The threshing rotor begins with a drum 380 mm outside and 3 mm thick. I need the disc that closes the drum's front end and joins it to the shaft.

Take the rotor's axis and the drum's end face as datum. A hub 55.8 in diameter and 30 long will be welded on the disc's front, on the axis. A 27 mm hexagon bar, 31.2 over its corners, slides through hub and disc. The thresher's fixed front wall is 45 mm ahead of the drum's end, and hub and disc together must clear it by 5 mm.

It turns at 600 rpm. Design it for 600 N m, in case this end carries the whole torque, and for 0.6 kN of rotor weight. Straw and dust must not get into the drum from this end. 100 a year.

A flat disc does it. Hub and clearance leave 10 mm for its thickness. The torque is highest round the hub: 600 N m at a radius of 27.9 mm is 21.5 kN, over a ring of 175 mm. At 6 mm thick the shear is about 20 MPa, so mild steel S235 is ample, and 9 mm stay free to the wall.

The diameter is 380 mm, flush with the drum. The drum's end butts against the disc's back, and the weld runs round the outside, where the welder can reach it.

The disc has no windows. Holes would save weight, but the incoming crop would push chaff through them, and it would collect in the drum and unbalance it. The rotor disc behind the drum does have windows, so some chaff can still get in there.

The 34 mm bore clears the bar's corners by 1.4 mm all round. The hub guides the bar and carries the torque, so the bore can stay as the laser leaves it.

CAD program (FreeCAD, mm):

```python
"""Inlet disc."""

import FreeCAD as App
import Part
from FreeCAD import Vector

INLET_DRUM = 380
r = INLET_DRUM / 2
bore = 34

disc = Part.makeCylinder(r, 6)
disc = disc.cut(Part.makeCylinder(bore / 2, 6))

result = disc
Part.show(result)
```
